A small wall cabinet needs three horizontal boards between its sides: bottom, divider and top. One part should serve all three, so 600 a year.

- The oak sides stand 276 apart, with their grain upright, and are 122 deep.
- Each side has housings 6 high and 5.5 deep. They start 9 behind the front with a 3 mm end radius and run out at the back.
- The bottom and divider housings lie level with the board's upper face, the top one with its lower face.
- A 4 mm back panel covers the rear, from 118 behind the front. Its 2.5 mm screws enter the board 12 deep, at the middle and 120 to either side.
- The worst load is 300 N down on the middle of the divider.
- The front edge is in view, and no joint may show there. The air is damp.

One board can fill three places if its tongue is flush with one face: the top is the same board turned over. It is oak, 276 x 118 x 11 between the shoulders, with the grain running from side to side. Boards and sides then swell alike in depth and don't strain the glue.

The load gives at most 300 x 276 / 4 = 20,700 N·mm on 118 x 11² / 6 = 2,380 mm³, or 9 MPa, which is low for oak.

Each tongue is 5 long and 5.8 thick, so it clears the housing's floor by 0.5 and has 0.2 for glue. It reaches its full length 15 mm behind the front, clear of the housing's round end, and the cutter's 3 mm radius stays at its root. The shoulder ahead of it shows as a plain butt joint. Board and tongues are sawn and routed. Three 1.8 mm pilots, 12 deep, are jig-drilled in the rear edge.

CAD program (OpenSCAD, mm):

```openscad
/*
Case board. Top, divider and bottom: the tongues are flush with the upper face and stop short of the front.
*/

$fn = 96;

WIDTH = 298;
BOARD = 11;
DEPTH = 122;
INNER = WIDTH - 2 * BOARD;
FIT = 0.2; // play of a glued joint
PLY = 4;
HOUSING = 6;
HOUSING_STOP = 12;
TONGUE = 5;
BOARD_DEPTH = DEPTH - PLY;
BOARD_SCREW_X = [-120, 0, 120];
PILOT_25 = 1.8;
PANEL_PILOT_DEEP = 12;
eps = 0.01;

module board() {
    translate([-INNER / 2, 0, -BOARD / 2])
        cube([INNER, BOARD_DEPTH, BOARD]);
}

module slot(length, diameter) {
    hull()
        for (hand = [-1, 1])
            translate([hand * (length - diameter) / 2, 0])
                circle(d = diameter);
}

module stops() {
    for (hand = [-1, 1])
        translate([hand * (INNER / 2 + HOUSING), HOUSING_STOP])
            slot(2 * HOUSING, HOUSING);
}

module tongues() {
    translate([0, 0, BOARD / 2])
        mirror([0, 0, 1])
            linear_extrude(height = HOUSING - FIT)
                difference() {
                    translate([-INNER / 2 - TONGUE, HOUSING_STOP])
                        square([INNER + 2 * TONGUE, BOARD_DEPTH - HOUSING_STOP]);
                    stops();
                }
}

difference() {
    union() {
        board();
        tongues();
    }
    for (x = BOARD_SCREW_X)
        translate([x, BOARD_DEPTH + eps, 0])
            rotate([90, 0, 0])
                cylinder(d = PILOT_25, h = PANEL_PILOT_DEEP + eps);
}
```
